A motorised microphone mount needs a straight beam that guides a belt-driven carriage; each mount has two, so 1,000 are needed a year. Measured from the beam's centre, four 24 mm wheels with 90 degree V edges run along its two sides on axes 20.15 mm out, end plates bolt against one side, 10 mm out, with M5 screws at 118 and 138 mm either way, and a 6 mm wide belt returns lengthwise between 5.2 and 6.7 mm above centre. Pulley and idler leave 150 mm each way for its length. In one of its two places it also sits on two 4 mm dowels, 42 mm either way, which rise 8 mm past its underside. Held near its middle, it carries 22 N up to 102 mm beyond the support and up to 84 mm to one side, indoors.

Wheels, screws and belt all want a groove along the beam, so an extruded section does the whole job. I take 20 x 20 mm V-slot in 6063-T6, sawn, drilled and anodised black.

- **Slots:** the 9.2 mm mouths have 45 degree lips for the wheels. Behind a 6.2 mm neck, the slot is wide enough for the belt and for M5 slot nuts. It is 6.25 mm deep, which leaves the belt 1.5 mm over the floor and 1.5 mm under the lips.
- **Length:** 290 mm. A 10 mm long nut at 138 mm ends at 143 mm, 2 mm inside the rail's end.
- **Stiffness:** with about 6,800 mm⁴, 22 N at 102 mm bends it 0.02 mm. Twist counts for more: the slotted section has only about 700 mm⁴ against it. With the load 84 mm to one side and the carriage's middle 66 mm beyond the support, 1.85 N m turns the beam about 0.4 degrees and lowers the load by some 0.6 mm, which a microphone can bear.
- **Dowel holes:** 4.1 mm, drilled from the underside only. They slip over the dowels and locate in the slot's floor. Both rails get them, so there is one part to stock.

The sawn ends are deburred, because the belt enters there.

CAD program (FreeCAD, mm):

```python
"""Rail. Both of a mount's rails are this part; one of them sits on dowels, in the holes in its underside."""

import math
import FreeCAD as App
import Part
from FreeCAD import Vector

RAIL = 20
RAIL_LENGTH = 290
RAIL_CORNER = 1.5
CORE_HOLE = 4.2
SLOT_MOUTH = 9.2
SLOT_NECK = 6.2
SLOT_LIP = 1.8
SLOT_WIDTH = 11
SLOT_DEPTH = 6.25
RAIL_WEB = 1.5
FACE = RAIL / 2
SLOT_FLOOR = 2 * (FACE - SLOT_DEPTH) - RAIL_WEB * math.sqrt(2)
SLOT_SHOULDER = SLOT_DEPTH - (SLOT_WIDTH - SLOT_FLOOR) / 2
DOWEL_X = 42
DOWEL_SLIP = 4.1
X_AXIS = Vector(1, 0, 0)


def both_sides(points):
    """An outline that is symmetric about Z, from its right half."""
    return [*points, *[(-y, z) for y, z in reversed(points)]]


def rail_slot():
    slot = [(SLOT_FLOOR / 2, FACE - SLOT_DEPTH), (SLOT_WIDTH / 2, FACE - SLOT_SHOULDER), (SLOT_WIDTH / 2, FACE - SLOT_LIP), (SLOT_NECK / 2, FACE - SLOT_LIP),
            (SLOT_NECK / 2, FACE - (SLOT_MOUTH - SLOT_NECK) / 2), (SLOT_MOUTH / 2, FACE)]
    points = [Vector(-RAIL_LENGTH / 2, y, z) for y, z in both_sides(slot)]
    return Part.Face(Part.makePolygon(points + points[:1])).extrude(X_AXIS * RAIL_LENGTH)


rail = Part.makeBox(RAIL_LENGTH, RAIL, RAIL, Vector(-RAIL_LENGTH / 2, -FACE, -FACE))
rail = rail.makeFillet(RAIL_CORNER, [e for e in rail.Edges if e.BoundBox.XLength > RAIL])
rail = rail.cut(Part.makeCylinder(CORE_HOLE / 2, RAIL_LENGTH, Vector(-RAIL_LENGTH / 2, 0, 0), X_AXIS))

slot = rail_slot()
for angle in (0, 90, 180, 270):
    rail = rail.cut(slot.rotated(Vector(0, 0, 0), X_AXIS, angle))

for x in (-DOWEL_X, DOWEL_X):
    rail = rail.cut(Part.makeCylinder(DOWEL_SLIP / 2, FACE, Vector(x, 0, -FACE)))

result = rail
Part.show(result)
```
